Please design the vessel that holds gallium phosphide lumps in our effusion cell, a small vacuum furnace; 60 a year.

- **Charge:** 45 cm³, at most 190 g. It must stay 15 mm below the seat even when it lies level with the furnace axis only 40° above horizontal.
- **Seat (datum):** a flat, earthed metal ring at the furnace mouth, 33 mm bore and 56 mm outside. Eight upright tabs round it have their inner faces on a 58.4 mm circle. A flat 57 mm baffle rests on the vessel's top and is held down from above.
- **Heater:** bare live wires surround the vessel, guided by rings of 31 mm bore. The first ring is 7.6 mm below the seat.
- **Thermocouple:** a bare, sprung junction on the axis, 118 mm below the seat when free. Push it back 2 mm, where it presses with 1.1 N.
- **Conditions:** 600 to 700 °C at work, 1,000 °C empty for cleaning, 1e-10 mbar. Gallium and phosphorus must stay pure.

The vessel must lift straight out for recharging.

The vessel must stay clean in gallium and phosphorus at 700 °C, and must not connect the bare junction to the earthed seat. Pyrolytic boron nitride does both. It is deposited from vapour on a graphite mandrel, so the wall is an even 0.8 mm throughout.

The body is 30 mm across just below the seat and narrows towards the floor by 1° a side, so it slides off the mandrel. At the first heater ring this leaves about 0.6 mm a side when centred. The floor's underside is 118 + 2 = 120 mm below the seat, which loads the thermocouple as asked.

That gives about 64 cm³. Upright, 45 cm³ stands 32 mm down. At 40° the level surface climbs 13.8 × tan 50° = 16 mm at the lower wall, so the charge still stays about 15 mm down.

The floor corner has a 6 mm radius at mid-wall, because deposited layers crack at sharp corners. Under the lip the radius is 1.5 mm, which just fits inside the 33 mm bore when centred, so the lip lies flat. The 57 mm lip covers the seat and leaves 0.7 mm to the tabs.

CAD program (OpenSCAD, mm):

```openscad
// Crucible.

$fn = 180;

PBN = 0.8;
LIP_D = 57;
// 64 cm3
CRUCIBLE_D = 30;
CRUCIBLE_L = 120;
CRUCIBLE_TAPER = 1;
CRUCIBLE_FOOT_R = 6;
LIP_R = 1.5;

half = PBN / 2;
mouth = CRUCIBLE_D / 2 - half;
foot = mouth - CRUCIBLE_L * tan(CRUCIBLE_TAPER);

// Centres of the bends, (r, z)
bend = (1 - sin(CRUCIBLE_TAPER)) / cos(CRUCIBLE_TAPER);
foot_centre = [foot - CRUCIBLE_FOOT_R * bend, half - CRUCIBLE_L + CRUCIBLE_FOOT_R];
lip_centre = [mouth + (LIP_R + half) * bend, -LIP_R];

function arc(centre, r, from, to, steps = ceil($fn / 4)) =
    [for (i = [0:steps])
        let (a = from + (to - from) * i / steps)
        centre + r * [cos(a), sin(a)]];

// One face of the wall, from the axis to the rim, at a distance outside its middle
function face(out) = concat(
    [[0, half - CRUCIBLE_L - out]],
    arc(foot_centre, CRUCIBLE_FOOT_R + out, -90, -CRUCIBLE_TAPER),
    arc(lip_centre, LIP_R + half - out, 180 - CRUCIBLE_TAPER, 90),
    [[LIP_D / 2, half - out]]
);

function reverse(points) = [for (i = [len(points) - 1:-1:0]) points[i]];

// An even PBN wall
module make_deposit() {
    rotate_extrude()
        polygon(concat(face(half), reverse(face(-half))));
}

make_deposit();
```
